This part ties a small quadcopter together: it carries the motors, boards and battery strap, and three posts stand on it. We need 3,000 a year, and we have no carbon sheet.

Measure from the point midway between the rotors, x right, y forward.
- Motors, 14 mm across, at (±51.5, 39) and (±50, -39): four M2 on a 9 mm circle, with a shaft clip turning below the seat.
- Boards, 27 mm square: M2 at 20 x 20, centred on (0, 15) and (0, -21.5).
- Posts, 4 mm across, M2, at (±13.3, 37) and (0, -44).
- Camera: keep x ±10.2 open ahead of y 35.
- Camera guards rest against this part at y 40.5, outside that opening.
- A 3 mm driver and its M2 screw, 3.5 mm across the head, must pass upward at (0, -34.7).
- The battery strap is 10 mm wide.

Each motor lifts 1.8 N. A crash puts 39 N upward on any one motor seat.

The crash on one motor sets the section. With carbon out, I use bare woven glass epoxy, good for about 280 MPa in tension, and rout the whole outline from 2.4 mm sheet, so there are no arm joints to work loose.

The arms are 5.2 mm wide, with a section modulus of 5.0 mm³. They keep that width to about 30 mm from the motor axis, so 39 N gives 39 × 30 / 5.0 = 234 MPa. That is a thin margin and needs a drop test. Sweeping the arms 18.5 degrees brings their roots to about y 27, behind the camera's opening, and blends of 5 to 7 mm ease them into the body.

Each motor pad ends in a point nearly 10 mm beyond the axis, so in a hit from the side it meets a wall before the 7 mm radius of the motor does. Straight ahead the pad reaches only about 6.5 mm from the axis, so there the motor touches first. A 5 mm hole clears the shaft clip. Windows in the body save weight and take the strap, and the rear one lets the driver through. The rear board must leave that way clear too. Centred on (0, -21.5), a 27 mm board has its back edge at y -35, and the screw's head reaches forward to y -32.95, an overlap of 2 mm. So that board's four holes sit 2.5 mm further forward, centred on (0, -19). Its back edge then lies at y -32.5, which clears the head by 0.45 mm, and 7 mm is left between the boards. That departs from the centre you gave, which a 27 mm board cannot keep with the screw's path clear, so I need your agreement to it before the plates are routed.

The part in CadQuery (millimetres):

```python
"""Bottom plate. Four arms and the body in one piece. The origin lies under it, midway between the rotors."""

import cadquery as cq

SCREW_HOLE = 2.1  # for the buyer's motors and boards
FRAME_HOLE = 2.2  # for the posts' screws
PLATE_T = 2.4
POST_X, POST_Y, TAIL_Y = 13.3, 37, -44
POSTS = [(-POST_X, POST_Y), (POST_X, POST_Y), (0, TAIL_Y)]
FRONT_MOTOR_X, REAR_MOTOR_X, MOTOR_Y = 51.5, 50, 39
ARM_W, ARM_SWEEP, ARM_L = 5.2, 18.5, 42
MOTOR_PCD, MOTOR_BORE = 9, 5  # 11xx motor base: 4 x M2 on a 9 mm circle
MOTORS = [(side * x, end * MOTOR_Y, 90 - side * (90 - end * ARM_SWEEP))
          for x, end in ((FRONT_MOTOR_X, 1), (REAR_MOTOR_X, -1)) for side in (1, -1)]  # x, y, heading of the arm
STACK, STACK_Y = 20, (15, -19)  # 20 x 20 M2 flight controller pattern; the rear board clears the driver's path
CAMERA_W, CAMERA_PLAY = 20, 0.4  # HD camera, across its mounting faces
BAY_X = (CAMERA_W + CAMERA_PLAY) / 2
PRONG_X, PRONG_Y = POST_X + 3.3, 40.5
ARM = [(0, 10.7, 1, 0.5), (-5.5, 4.7, 1, 0.6), (-5.8, -3.5, 1, 0.7),
       (-ARM_W / 2, -10.5, 0, 0), (-ARM_W / 2, -ARM_L, 0, 0)]
BODY = [(0, -51, 2.4, 3.1), (19.5, -30.8, 0, 0), (14.8, -26, 0, 1.9), (16, 27, 0, 0), (18, 27, 0, 0),
        (PRONG_X - 0.4, PRONG_Y, 1.5, 0), (BAY_X, PRONG_Y, 1, 0), (BAY_X, 32.5, 3, 0.5), (0, 28, 10, 0)]
ARM_ROOTS = [(19.3, -31.5, 5), (14.6, -24.3, 6), (16, 24.3, 7), (17.2, 30.4, 5)]  # x, y, blend radius
TAIL_WINDOW = [(0, -38.4, 2, 0.4), (8.3, -27, 1.5, 0), (0, -21.8, 4, 0)]
LONG_WINDOW = [(1.6, -18.6, 1.5, 0), (9.9, -21.2, 1.2, 1.6), (9.6, 0, 1.5, 0), (1.6, 9.8, 1.2, 0)]
STRAP_WINDOW = [(2.5, 15, 1.2, 0), (10.5, 7.5, 1.2, 0), (10.5, 22.5, 1.2, 0)]  # inner corner


def both_sides(half):
    """A whole outline from one half; corners on x = 0 are shared."""
    back = [(-x, y, r, half[k - 1][3] if k else 0) for k, (x, y, r, _) in enumerate(half)][::-1]
    first = half[:-1] if half[-1][0] == 0 else half
    return first + (back[:-1] if half[0][0] == 0 else back)


def nearest(shapes, *point):
    return min(shapes, key=lambda s: (s.Center() - cq.Vector(*point)).Length)


def slab(corners):
    """A plate-thick solid bounded by lines and arcs, anticlockwise through the corners."""
    path = cq.Workplane("XY").moveTo(*corners[0][:2])
    for (_, _, _, hollow), following in zip(corners, corners[1:] + corners[:1]):
        if hollow:
            path = path.sagittaArc(following[:2], hollow)
        else:
            path = path.lineTo(*following[:2])
    face = cq.Face.makeFromWires(path.close().val())
    for x, y, r, _ in corners:
        if r:
            face = face.fillet2D(r, [nearest(face.Vertices(), x, y, 0)])
    return cq.Workplane(obj=cq.Solid.extrudeLinear(face, cq.Vector(0, 0, PLATE_T)))


plate = slab(both_sides(BODY))
arm = slab(both_sides(ARM))
for x, y, heading in MOTORS:
    plate = plate.union(arm.rotate((0, 0, 0), (0, 0, 1), heading - 90).translate((x, y, 0)))
for x, y, r in ARM_ROOTS:
    edges = plate.edges("|Z").vals()
    plate = plate.newObject([nearest(edges, side * x, y, PLATE_T / 2) for side in (1, -1)]).fillet(r)

plate = plate.cut(slab(both_sides(TAIL_WINDOW)))
for window in (LONG_WINDOW, STRAP_WINDOW):
    opening = slab(window)
    plate = plate.cut(opening).cut(opening.mirror("YZ"))

motor_holes = (
    cq.Workplane("XY")
    .circle(MOTOR_BORE / 2)
    .polarArray(MOTOR_PCD / 2, 45, 360, 4)
    .circle(SCREW_HOLE / 2)
    .extrude(PLATE_T)
)
for x, y, heading in MOTORS:
    plate = plate.cut(motor_holes.rotate((0, 0, 0), (0, 0, 1), heading).translate((x, y, 0)))
for y in STACK_Y:
    plate = plate.cut(
        cq.Workplane("XY", origin=(0, y, 0)).rarray(STACK, STACK, 2, 2).circle(SCREW_HOLE / 2).extrude(PLATE_T)
    )
plate = plate.cut(cq.Workplane("XY").pushPoints(POSTS).circle(FRAME_HOLE / 2).extrude(PLATE_T))

result = plate
```
